Inside a small vibrating toy, one piece has to hold down both the motor and a rubber bristle web. The web's top is at z 9 above the floor, with two strips 3.2 mm wide at x ±9.2 from y −11.8 to 11.8, a bar 4.4 mm wide that joins them under the motor at y −7, and a tail from each strip's rear end to y 14, and 1.6 mm plastic studs come up through it at (±6.2, −7) and (±8.5, 12.4); the 6 mm motor lies on z 12 along y, in two cradle ribs whose facing sides are at y −9.5 and −4.5. A weight of 3 mm radius spins just ahead of the motor at 10,000 rpm and throws 0.65 N, and two 0.6 mm wires must pass above it without touching. Pressed on a table, the bristles push up with up to 36 N. A million a year are needed.

The steady load is small, but any looseness would eat the shaking, so the fit matters more than the strength. The clamp is moulded in ABS, the same plastic family as the studs, whose heads are staked over it.

An arch 4.4 mm long fits between the cradle ribs. Its bore is 5.95 mm, so it pinches the 6 mm can by 0.05.

From its feet a rail runs over each strip of the web. A rib makes the rail 2.6 mm high against bending. A bead underneath, 0.15 mm deep, bites into the rubber and takes up moulding scatter. The feet are 1.5 mm thick because they carry the rails when the toy is pressed down. The strips' middle lies nearer the front studs, so of the 36 N these take 36 × 12.4 / 19.4 = 23 N, which is 11.5 N each, or 5.7 MPa; the rear ones take 6.5 N each. The whole clamp bears an estimated 44 N, still to be tested.

On top stands a fork with a 1.3 mm slot for the two wires, side by side. Its floor is 5.2 mm above the shaft, 2.2 mm clear of the weight. The slot is open at the top, so a dab of hot melt holds the wires in it.

The model, in CadQuery:

```python
"""Motor clamp. Its z 0 is the web's top, 9 above the floor; x and y are the toy's own."""

import math
import cadquery as cq

WALL = 1.2
RIB = 1.0
DRAFT, FINE_DRAFT = 1, 0.7  # degrees: the arch's sides lean by three times the first, the fork's by the second
PLAY = 0.1
LOW_SEAM = 12  # above the floor; the motor's axis lies at this height
PEG = 1.6
BRISTLE_ROWS = 18
BRISTLE_ROOT = (2.8, 2.4)
WEB_Z, WEB_THICK, WEB_WIDE, WEB_ENDS = 7.8, 1.2, 3.2, (-10.2, 10.2)
WEB_TOP = WEB_Z + WEB_THICK
MOTOR_Z = LOW_SEAM
CRADLE_D = 5.95
CLAMP_Y, CLAMP_LONG, CLAMP_THICK, CLAMP_FOOT = -7, 4.4, 1.0, 1.5  # the arch's feet carry the rails when the toy is pressed on its bristles
CLAMP_STUDS = [(6.2, CLAMP_Y), (8.5, 12.4)]  # on the +x side; the other two are their mirror image
CLAMP_RIB_HIGH, CLAMP_BEAD = 1.6, (0.9, 0.15)  # the bead bites into the web, whatever the mouldings' scatter
FORK_SIZE, FORK_AT, FORK_FLOOR, FORK_TOP = (3.4, 1.2), -0.8, 5.2, 7  # above the motor's axis: keeps two wires off the weight
WIRE = 0.6  # 32 AWG
FAR = 50
WEB_X = (BRISTLE_ROWS - BRISTLE_ROOT[0] + WEB_WIDE) / 2
STUDS = [(side * x, y) for x, y in CLAMP_STUDS for side in (1, -1)]


def web(thick):
    """The H that the bristles' web and the motor clamp have in common."""
    front, rear = WEB_ENDS
    plate = cq.Workplane("XY").center(0, CLAMP_Y).rect(2 * WEB_X, CLAMP_LONG).extrude(thick)
    stud_x, stud_y = CLAMP_STUDS[1]
    for side in (1, -1):
        for (x0, y0), (x1, y1) in (
            ((WEB_X, front), (WEB_X, rear)),
            ((WEB_X, rear), (stud_x, stud_y)),
        ):
            length = math.hypot(x1 - x0, y1 - y0) + WEB_WIDE
            angle = math.degrees(math.atan2(y1 - y0, side * (x1 - x0)))
            plate = plate.union(
                cq.Workplane("XY")
                .center(side * (x0 + x1) / 2, (y0 + y1) / 2)
                .slot2D(length, WEB_WIDE, angle)
                .extrude(thick)
            )
    return plate


def motor_room(grow=0.0, long=FAR):
    """Under the clamp's arch; grown, the arch itself."""
    axis, radius = MOTOR_Z - WEB_TOP, CRADLE_D / 2 + grow
    foot = radius + axis * math.tan(math.radians(3 * DRAFT))
    return (
        cq.Workplane("XZ", origin=(0, CLAMP_Y, 0))
        .moveTo(-radius, axis)
        .lineTo(-foot, 0)
        .lineTo(foot, 0)
        .lineTo(radius, axis)
        .threePointArc((0, axis + radius), (-radius, axis))
        .close()
        .extrude(long / 2, both=True)
    )


def make_motor_clamp():
    front, rear = WEB_ENDS
    axis, (bead_wide, bead_high) = MOTOR_Z - WEB_TOP, CLAMP_BEAD
    floor = cq.Workplane("XY")

    clamp = (
        web(CLAMP_THICK)
        .union(floor.pushPoints(STUDS).circle(PEG / 2 + PLAY + RIB).extrude(CLAMP_THICK))
        .union(floor.center(0, CLAMP_Y).rect(2 * WEB_X, CLAMP_LONG).extrude(CLAMP_FOOT))
        .cut(floor.pushPoints(STUDS).circle(PEG / 2 + PLAY).extrude(CLAMP_FOOT))
    )
    for wide, high in ((WALL, CLAMP_THICK + CLAMP_RIB_HIGH), (bead_wide, -bead_high)):
        clamp = clamp.union(
            floor.pushPoints([(side * WEB_X, (front + rear) / 2) for side in (1, -1)])
            .slot2D(rear - front, wide, 90)
            .extrude(high)
        )
    clamp = clamp.union(motor_room(CLAMP_THICK, CLAMP_LONG))

    fork_high = FORK_TOP - CRADLE_D / 2
    spread = 2 * fork_high * math.tan(math.radians(FINE_DRAFT))
    fork = (
        cq.Workplane("XY", origin=(0, CLAMP_Y + FORK_AT, axis + CRADLE_D / 2))
        .rect(FORK_SIZE[0] + spread, FORK_SIZE[1] + spread)
        .workplane(offset=fork_high)
        .rect(*FORK_SIZE)
        .loft(ruled=True)
    )
    wires = cq.Workplane("XY", origin=(0, CLAMP_Y + FORK_AT, axis + FORK_FLOOR)).box(
        2 * WIRE + PLAY, CLAMP_LONG, FORK_TOP, centered=(True, True, False)
    )
    return clamp.union(fork).cut(wires).cut(motor_room())


result = make_motor_clamp()
```
